- Anchors a small slot sensor to the side of a slide module, anywhere along a T-slot. 1,200 a year, three to a module.
- Slot in an aluminium 6063-T6 wall, measured in from the wall's face: mouth 2.8 mm high and 1 mm deep, then a room 4.4 mm high down to 3.4 mm. Its corners are rounded 0.3 mm. The anchor enters from the slot's end.
- Sensor: two M2 × 5 countersunk screws, 11.6 mm apart, through ears 2 mm thick that lie on the wall. Their tips reach 3 mm into the slot.
- Two of the sensors stand only 16.5 mm apart along the slot, each with its own anchor.
- Must not turn while the screws are tightened.
- Load: a 3 g sensor and the tug of its plug. Indoors.

The screws pass the 1 mm lip and end at 3 mm, so a plate 2 mm thick uses all the thread beyond the lip, five turns of M2. It also leaves 0.4 mm behind it to slide freely.

I laser cut it from DC01 sheet, tap two holes 11.6 mm apart and zinc plate it. Steel gives such a short thread enough strength for repeated tightening.

At 4 mm wide the plate has 0.4 mm of play in the slot, so it slides but can't turn. Centred, it overlaps the lip by 0.6 mm along each edge. The lip is 0.8 mm high, and the 0.3 mm radii at its edge and root leave 0.2 mm of flat to bear on. The plate reaches 0.1 mm past that flat, so I break its long edges by 0.1 mm, which the model leaves out, to clear the root radius. Over both edges the flat is about 6 mm². The screws load it far more than a 3 g sensor and the tug of its plug: at 0.15 N m each pulls about 375 N, and the two press on the lip with 125 MPa. Its aluminium yields from about 170 MPa, so 0.15 N m is the most they may get; a full M2 torque would dent the lip.

Its length is 16 mm. Neighbouring plates at 16.5 mm then still have 0.5 mm between them, and 1.2 mm of metal remains beyond each hole. Corners of 1 mm radius help it into the slot's end.

The model, in CadQuery:

```python
"""Nut plate."""

import cadquery as cq

EAR_PITCH = 11.6
NUT_PLATE_L, NUT_PLATE_W, NUT_PLATE_T, NUT_PLATE_R = 16, 4, 2, 1

plate = (
    cq.Workplane("XY")
    .box(NUT_PLATE_L, NUT_PLATE_W, NUT_PLATE_T, centered=(True, True, False))
    .edges("|Z")
    .fillet(NUT_PLATE_R)
    .faces(">Z")
    .workplane(origin=(0, 0, NUT_PLATE_T))
    .pushPoints([(-EAR_PITCH / 2, 0), (EAR_PITCH / 2, 0)])
    .hole(2)
)

result = plate
```
